- In a small robot joint, this part presses the thin boss of a gear's flexible cup against a torque sensor. It also carries the oil seal of the motor shaft.
- Datum: the boss's inner face, and the joint's axis.
- Boss: 27.2 mm across, 3 mm thick, with twelve holes for M2.5 on a 22.6 mm circle. The sensor behind it has the threads. Between boss and sensor lies a diamond-coated shim, 0.15 mm thick, with a friction of 0.5.
- The sensor's spigot, 16.99 mm across, stands 1.8 mm out of the boss.
- Shaft: 14 mm, turning at up to 3,800 rpm. Seal: 14 × 18 × 3 mm; it must run true to the shaft.
- Room: 41 mm across inside the cup. A turning cam begins 9 mm from the datum.
- Torque through the clamped boss: 50 N·m peak. Grease all round.
- 3,000 a year.

The clamp must carry 50 N·m by friction, so the twelve M2.5 screws are tightened hard, to roughly 2.5 kN each. With the shim's friction of 0.5 that holds about 170 N·m. Under a 4.5 mm head with a 2.9 mm hole, less what the 0.4 mm lead-ins of seal seat and rim cut away, it is about 310 N/mm², which would dent common aluminium. I turn the plate from C45.

It is 5 mm thick. The front 3 mm is the 18 mm seat of the seal. The rear 2 mm is a 17.04 mm bore that centres on the spigot. The step between them is the seal's shoulder. Both bores are cut in one chucking, so the lip runs true to the sensor's axis.

The ring is as narrow as the screws allow: the heads just fit between seal seat and rim, with 0.85 mm of metal on each side of every hole, and 0.45 mm at the lead-ins. With heads in place it reaches 7.5 mm from the boss, 1.5 mm short of the cam. Blackening is enough in grease.

The part in CadQuery (millimetres):

```python
"""Cup plate 17. The boss's inner face is at z = 39; the plate runs from there to its front at z = 34."""

import cadquery as cq

PLAY = 0.04  # on the diameter of pilots and bonded seats
LEAD_IN = 0.4
CLEAR = {2.5: 2.9, 3: 3.4, 4: 4.5, 5: 5.5, 6: 6.6, 8: 9}
CUP_SCREWS = 12
CUP_PILOT_L = 2  # of the cup plate on the sensor's spigot, behind the shaft seal

sensor_z = 42
boss_d, boss_t, boss_bore = 27.2, 3, 17
cup_screw, cup_circle = 2.5, 22.6
seal_d, width = 18, 3

cup_z = sensor_z - boss_t
seal_z = cup_z - CUP_PILOT_L
front = seal_z - width

# Clamps the cup to the sensor and holds the shaft seal against a shoulder, true to the shaft.
plate = (
    cq.Workplane("XY", origin=(0, 0, front))
    .circle(boss_d / 2)
    .circle((boss_bore + PLAY) / 2)
    .extrude(cup_z - front)
    .faces("<Z")
    .workplane(origin=(0, 0, front))
    .circle(seal_d / 2)
    .cutBlind(-width)
)

# a lead-in on every proud corner
plate = plate.faces("<Z or >Z").edges().chamfer(LEAD_IN)

# the screws are spaced evenly, half a step off x
plate = (
    plate.faces(">Z")
    .workplane(origin=(0, 0, cup_z))
    .polarArray(cup_circle / 2, 180 / CUP_SCREWS, 360, CUP_SCREWS)
    .hole(CLEAR[cup_screw])
)

result = plate
```
